A weatherproof 500 V wall isolator leaves the factory with its M32 conduit entry closed. This plug closes it until an electrician needs the entry, or for good if no conduit comes in on that side.
- Entry: a tapped M32 x 1.5 hole with 6.2 mm of thread, behind a flat seat 38 mm across.
- Seal: a flat rubber washer, 32 mm inside, 35.6 mm outside and 1 mm thick, to be squeezed to 0.8 mm against the seat.
- Tool: a flat blade up to 10 mm wide and 2 mm thick, used from outside.
- Room: at most 9 mm may stand out from the seat.
- Environment: IP66, indoors or out, −25 to +40 °C. The plug is part of an enclosure round live parts, so it must not feed a flame.
- Number: 50,000 a year.

The plug has to press a washer evenly and come out again with a plain blade. It is injection moulded in flame-retardant polycarbonate, which stays tough at −25 °C, and the thread is formed in the mould.

The 36 mm head covers the whole 35.6 mm washer. The thread is 12 mm long, so with 0.8 mm of washer under the head it still fills all 6.2 mm of the entry. At 1.5 mm pitch, the 0.2 mm of squeeze takes 0.2 / 1.5 = 0.13 of a turn after the head first touches.

A solid 32 mm plug would sink as it cooled. A 27.4 mm bore from behind leaves a wall of about 2.3 mm, the same as the head.

The slot is 10.5 x 2.6 mm and 2.2 mm deep, which is nearly through the head. A 1.6 mm pad behind it leaves a floor of 1.7 mm, so the plug stays closed there.

CAD program (build123d, mm):

```python
"""Entry plug M32."""

from build123d import *

DRAFT = 0.6
RIB = 1.6
CUT = Mode.SUBTRACT
PLUG_HEAD = 2.3
PLUG_BRIM = 2
NEAR_D = 32
NEAR_L = 12
PLUG_SLOT = (10.5, 2.6, 2.2)


def drafted(sketch, z0, z1, mode=Mode.ADD, taper=DRAFT):
    """Extrudes a sketch from height z0 to z1, up or down, narrowing by the draft."""
    solids = [Solid.extrude(face, (0, 0, abs(z1 - z0))) for face in sketch.faces()]
    if taper:
        solids = [solid.draft(solid.faces().sort_by(Axis.Z)[1:-1], Plane.XY, taper) for solid in solids]
    add([Pos(0, 0, z0) * (solid if z1 > z0 else solid.mirror(Plane.XY)) for solid in solids], mode=mode)


def pad(length, width, radius, z0, z1, mode=Mode.ADD, at=((0, 0),), taper=DRAFT):
    """Drafted pads or pockets with round corners."""
    with BuildSketch() as outline:
        with Locations(*at):
            RectangleRounded(length, width, radius)
    drafted(outline.sketch, z0, z1, mode, taper)


def post(diameter, z0, z1, mode=Mode.ADD, at=((0, 0),), taper=DRAFT):
    """Drafted round bosses or holes."""
    with BuildSketch() as outline:
        with Locations(*at):
            Circle(diameter / 2)
    drafted(outline.sketch, z0, z1, mode, taper)


d = NEAR_D
length = NEAR_L

slot_l, slot_w, slot_h = PLUG_SLOT
with BuildPart() as plug:
    post(d + 2 * PLUG_BRIM, 0, PLUG_HEAD)
    fillet(plug.edges().group_by(Axis.Z)[-1], 0.4)
    post(d, 0, -length, taper=0)
    chamfer(plug.edges().group_by(Axis.Z)[0], 0.6)
    post(d - 4.6, -length, 0, CUT)
    fillet(plug.faces().filter_by(Plane.XY).sort_by_distance((0, 0, 0))[0].edges(), 0.6)
    pad(slot_l + 3, slot_w + 3, 1.5, 0, -RIB)
    pad(slot_l, slot_w, 0.3, PLUG_HEAD, PLUG_HEAD - slot_h, CUT)

result = plug.part
```
